Sixteen LED leads climb the back of a network jack, and something has to space them for the host board and close the rear. With x from the jack's middle, y back from its face and z from its roof, the leads are 0.5 mm square and stand at y 26.4, from z 2.1 up through the board's face at z 25.1. They lie 4.33 and 6.87 either side of x ±7.875 and ±23.625. The housing, 63.4 wide, ends at y 24; four contact blocks inside end 0.05 short of that and must not back out. Its end walls, inner faces at x ±30.04, have windows 3.2 high at z 7 with their rear edge at y 19.5. Props reach back to y 26.1 in front of the leads, between z 12.1 and 21.4. A sheet-metal shield lies at z 0.2 and y 27.8. The part goes on from the rear and gets wave soldered; make it V0. We use 200,000 a year.

The leads are already standing when this part arrives from the rear, so its slits must open forward. They are 0.6 wide at the back for a 0.5 lead, and flare 3 degrees toward the front to catch leads that stand slightly off. The same flare lets a simple open-and-shut mould draw them. PBT-GF30 V0 suits wave soldering.

The slits cut a bar at the board's edge and a rib lower down, so each lead is spaced at two heights. Between the ribs the front is cored, which keeps most walls near 0.8 to 1.1 and leaves room for the props. The column ribs end at y 24, just behind the contact blocks, and stop them.

An arm at each end snaps into the housing's window. It is 0.8 thick and 7.35 long to its 0.4 barb: 1.5 x 0.8 x 0.4 / 7.35² = 0.9% strain. Left free on its way in, the barb would push the outermost lead 0.13 aside: it reaches x 30.375, and the lead begins at 30.245. So the fitting tool holds each arm in by 0.35, with a jaw just behind the barb, until the barb is past the lead. That also clears a lead that stands 0.19 too far in, the most that the slits' mouths catch (0.13 + 0.19 = 0.32), and strains the arm less than its full 0.4 does. The edge by the roof stands 0.6 off the shield, which leaves room for a gate mark.

The model, in FreeCAD:

```python
"""Lead carrier. Snaps into the housing, closes its rear, and spaces the far LEDs' leads."""

from math import radians, tan

import FreeCAD as App
import Part
from FreeCAD import Vector

WIDTH, HEIGHT, DEPTH, PITCH = 64, 25, 28, 15.75
BOARD = 25.1
SHEET, FOLD = 0.2, 0.25  # the shield's thickness and inner bend radius
DRAFT, PLAY, SIDE_PLAY = 0.5, 0.05, 0.1  # mouldings that slide together have SIDE_PLAY on each side
SHUT_OFF = 3  # the lean of every opening in which the two halves of a mould slide shut on each other
NEAR, FAR = 1, -1
INSIDE = WIDTH / 2 - SHEET
BODY = INSIDE - SIDE_PLAY  # half the width of housing and carrier
COLUMNS = [(i - 1.5) * PITCH for i in range(4)]
REAR_Y = 24
CHAMBER_W = 12.7
CHAMBER_Z = 3.6
ARM_T, ARM_BARB, ARM_LEAD, BACKLASH = 0.8, 0.4, 1.2, 0.15
CLIP_X, CLIP_Y, CLIP_Z, CLIP_H = COLUMNS[-1] + CHAMBER_W / 2, 19.5, 7, 3
LED_X = 5.6
LEAD = 0.5
LEAD_PITCH = 2.54
LEAD_Y = {NEAR: 9.1, FAR: 26.4}
LEAD_FIT = LEAD + 2 * PLAY
LED_XS = [x + hand * LED_X for x in COLUMNS for hand in (-1, 1)]
LEAD_XS = [x + hand * LEAD_PITCH / 2 for x in LED_XS for hand in (-1, 1)]
CARRIER_WALL, CARRIER_BAR, CARRIER_RIB_Z = 0.8, 2, 10.2
CARRIER_Z = SHEET + 0.6  # the gated edge stands off the shield's roof, for a vestige of up to 0.5
SLIT_END = LEAD_Y[FAR] + LEAD / 2 + PLAY


def lean(length, angle=DRAFT):
    return length * tan(radians(angle))


def prism(points, direction):
    return Part.Face(Part.makePolygon(points + points[:1])).extrude(direction)


def both_ends(shape):
    return [shape, shape.mirror(Vector(0, 0, 0), Vector(1, 0, 0))]


def snap_arm(length):
    """Outline of an arm that reaches toward -y, with its barb toward +x at that length."""
    tip = -length - ARM_LEAD
    return [(0, 0), (-ARM_T, 0), (-ARM_T, tip), (0, tip), (ARM_BARB, -length - ARM_BARB / 2), (ARM_BARB, -length), (0, -length)]


def lead_slit():
    """Flares toward the front, where a far LED's lead enters it."""
    flare = lean(SLIT_END - REAR_Y, SHUT_OFF)
    half = LEAD_FIT / 2
    top = CHAMBER_Z + HEIGHT
    return Part.makeWedge(
        -half - flare, REAR_Y, CHAMBER_Z - flare, CHAMBER_Z, -half,
        half + flare, SLIT_END, top + flare, top, half,
    )


def carrier_arms():
    """A snap arm at each end, wider toward its root. The fitting tool holds it in by 0.35 past the outermost lead."""
    length = SLIT_END - CLIP_Y + BACKLASH
    root = CLIP_H + 2 * lean(length, SHUT_OFF)
    reach = length + 2 * ARM_LEAD
    end = root - 2 * lean(reach, SHUT_OFF)
    side = prism(
        [
            Vector(0, SLIT_END + y, CLIP_Z + z)
            for y, z in [(0, -root / 2), (0, root / 2), (-reach, end / 2), (-reach, -end / 2)]
        ],
        Vector(WIDTH, 0, 0),
    )
    arm = prism(
        [Vector(CLIP_X + x, SLIT_END + y, CLIP_Z - CLIP_H) for x, y in snap_arm(length)],
        Vector(0, 0, 2 * CLIP_H),
    )
    return both_ends(arm.common(side))


def barb_windows():
    """The backs of the carrier's barbs are moulded through these."""
    depth = DEPTH - CLIP_Y
    flare = lean(depth, SHUT_OFF)
    start = CLIP_Y - BACKLASH
    bottom, top = CLIP_Z - CLIP_H / 2, CLIP_Z + CLIP_H / 2
    window = Part.makeWedge(
        CLIP_X, start, bottom, bottom - flare, CLIP_X,
        CLIP_X + ARM_BARB, start + depth, top, top + flare, CLIP_X + ARM_BARB + flare,
    )
    return both_ends(window)


draft = lean(DEPTH - SHEET - REAR_Y)
carrier = Part.makeWedge(
    -BODY, REAR_Y, CARRIER_Z, CARRIER_Z + draft, -BODY + draft,
    BODY, DEPTH - SHEET, BOARD, BOARD - draft, BODY - draft,
)
back = max(carrier.Faces, key=lambda face: face.CenterOfMass.y)
carrier = carrier.makeChamfer(FOLD, back.Edges)

# coring between ribs
core_depth = SLIT_END - REAR_Y
coring = Part.makeBox(
    2 * (BODY - CARRIER_WALL),
    core_depth,
    BOARD - CARRIER_BAR - CARRIER_Z - CARRIER_WALL,
    Vector(-BODY + CARRIER_WALL, REAR_Y, CARRIER_Z + CARRIER_WALL),
)
cross_rib = Part.makeBox(
    WIDTH, core_depth, CARRIER_WALL, Vector(-WIDTH / 2, REAR_Y, CARRIER_RIB_Z - CARRIER_WALL / 2)
)
column_ribs = [
    Part.makeBox(CARRIER_WALL, core_depth, HEIGHT, Vector(x - CARRIER_WALL / 2, REAR_Y, 0))
    for x in COLUMNS
]
carrier = carrier.cut(coring.cut([cross_rib] + column_ribs))

slit = lead_slit()
for x in LEAD_XS:
    carrier = carrier.cut(slit.translated(Vector(x, 0, 0)))

carrier = carrier.fuse(carrier_arms()).cut(barb_windows()).removeSplitter()

result = carrier
Part.show(result)
```
